When the vehicle is towed, one M8 stud pulls forward on the tub's 4 mm aluminium front wall with up to 3 kN. Design the piece that spreads this pull into the tub's structure. It lies against the wall's inner face.

Measured across the vehicle from its centreline, an upright wall ends at 162 mm and a thick side plate begins at 255. The stud is at 238. Below it the front wall's inner face is flat for 28 mm, and then bends into the tub. Both neighbours are aluminium and can be welded to. The twin on the other side carries no tow load and has only the side plate beside it.

The stud stands 21 mm proud of the front wall's inner face. It must still take a 2 mm washer of 24 mm diameter and a locking nut 9.2 mm high. The tub is coated after welding and may get wet. Two per vehicle, 120 a year.

The stud sits only 17 mm from the side plate, so the shortest way for the load is a stiff bridge between the two neighbours. I make it 92.7 mm wide, which drops into the 93 mm gap ready for welding, and 54 mm high.

As a beam it sees 3,000 × 17 × 76 / 93 = 42 N m. Through the 10 mm stud hole the section is 44 × 8 mm, which gives 89 MPa without counting the front wall. Welding softens the metal here to a yield of about 65 to 90 MPa, so the sum leaves no margin, and a pull test must confirm it before a vehicle is towed. If the piece stays bent, it must be cut from 5083, which yields at about 125 MPa even when soft. The same strip of 4 mm wall alone would see four times the 89 MPa and yield.

At 8 mm thick, with washer and nut, 19.2 of the stud's 21 mm are used. The material is aluminium 5052-H32, to weld to the tub. It is a flat laser-cut plate, its hole 29.5 mm off the middle, and turning it over serves the other side.

The model, in build123d:

```python
"""Stud doubler. It leads a front stud's pull from the tow eye into the tub's walls.

The origin is the middle of its face on the front wall, 208.5 mm from the vehicle's centreline; x points outward and z into the tub.
"""

from build123d import *

ARMOUR = 6
HULL_W = 548
FRONT_STUDS = [(238, 256), (-238, 256)]
DOUBLER_T = 8
DOUBLER_H = 54
TUB_W = HULL_W - 2 * ARMOUR
WALL_T = 5
WALL_X = TUB_W / 2 - WALL_T
INNER_X = 157
CLEAR = {3: 3.4, 4: 4.5, 5: 5.5, 6: 6.6, 8: 9, 10: 11, 12: 12.5, 20: 22}  # clearance holes


def holes(points, d):
    """Round holes, as a sketch to be added or cut."""
    with BuildSketch() as cut:
        with Locations(*points):
            Circle(d / 2)
    return cut.sketch


BAY = (INNER_X + WALL_T, WALL_X - DOUBLER_T)  # from the upright wall to the thick side plate, measured from the vehicle's centreline
DOUBLER_X = sum(BAY) / 2

with BuildPart() as doubler:
    with BuildSketch():
        RectangleRounded(BAY[1] - BAY[0] - 0.3, DOUBLER_H, 3)
        add(holes([(FRONT_STUDS[0][0] - DOUBLER_X, 0)], CLEAR[8] + 1), mode=Mode.SUBTRACT)
    extrude(amount=DOUBLER_T)

result = doubler.part
```
